The piston turns air pressure into thrust, in both directions, inside a 32 mm bore. Distances run from its front face.

- Front rod: 11.97 mm in diameter, pressing on the front face round the central hole.
- Magnet holder: a 20.8 mm hub pressing on the rear face, at 6 mm. The two clamp the piston with 7.5 kN.
- Rear rod: an 8.97 mm pilot runs through and centres the piston. Air must not creep along it; a 9 × 1.5 O-ring is available.
- Piston seal: bought, one piece, 32 × 24 × 3, stretched on.
- A ring magnet sits directly behind, so the piston must not be magnetic.
- The rods carry the piston; it must not rub on the bore.
- A rubber end bumper, 15 to 26 mm in diameter, meets the front face with up to 2.9 kN.
- Pressure up to 10 bar, 15 bar at proof test.

Aluminium 6061-T6 is non-magnetic, light and quick to turn. The outside is 31.5 mm, 0.25 mm clear of the bore all round, so only the seal touches.

The seal groove has a 24 mm floor and is 3.2 mm wide for the 3 mm seal. Centred in the 6 mm length, it leaves a 1.4 mm rim on either side; the bumper reaches only 1 mm out over the front one. A one-piece piston is enough because the seal stretches over the rim.

The 9 mm bore fits the pilot. At the rear it opens into a pocket, 11.4 mm across and 2 mm deep, which squeezes the O-ring by a fifth against the pilot; the holder closes the pocket.

The front rod bears on a ring of only 33 mm² after the edges are broken. The 7.5 kN clamp puts about 230 MPa on it, close to the alloy's yield, so settling must be checked in test.

CAD program (FreeCAD, mm):

```python
"""Piston. z = 0 is the face toward the front rod."""

import FreeCAD as App
import Part
from FreeCAD import Vector

BORE = 32
EDGE = 0.3  # broken edges and small lead-ins
FINE_EDGE = 0.2  # beside narrow shoulders
PILOT_D = 9
SQUEEZE = 0.2  # of every O-ring's cord
PISTON_D, PISTON_L = BORE - 0.5, 6
PISTON_GROOVE_D, PISTON_GROOVE_W = 24, 3.2
CENTRE_CORD, PISTON_POCKET_L = 1.5, 2  # the O-ring between piston and pilot
PISTON_GROOVE_FROM = (PISTON_L - PISTON_GROOVE_W) / 2
PISTON_POCKET_D = PILOT_D + 2 * CENTRE_CORD * (1 - SQUEEZE)


def disc(d, z, length):
    """A round step or bore on the axis, from z upward."""
    return Part.makeCylinder(d / 2, length, Vector(0, 0, z))


def groove(root_d, outer_d, z, width):
    """A groove round the outside, from z upward."""
    return disc(outer_d, z, width).cut(disc(root_d, z, width))


def rims(piece, *wanted):
    """The circular edges of the given (diameter, z)."""
    circles = [e for e in piece.Edges if isinstance(e.Curve, Part.Circle)]
    return [e for e in circles for d, z in wanted if abs(2 * e.Curve.Radius - d) + (e.Curve.Center - Vector(0, 0, z)).Length < 1e-4]


piston = disc(PISTON_D, 0, PISTON_L)
piston = piston.cut(groove(PISTON_GROOVE_D, PISTON_D, PISTON_GROOVE_FROM, PISTON_GROOVE_W))
piston = piston.cut(disc(PILOT_D, 0, PISTON_L))
piston = piston.cut(disc(PISTON_POCKET_D, PISTON_L - PISTON_POCKET_L, PISTON_POCKET_L))
piston = piston.makeChamfer(EDGE, rims(piston, (PISTON_D, 0), (PISTON_D, PISTON_L), (PISTON_POCKET_D, PISTON_L), (PILOT_D, 0)))
piston = piston.makeChamfer(FINE_EDGE, rims(piston, (PILOT_D, PISTON_L - PISTON_POCKET_L)))

result = piston
Part.show(result)
```
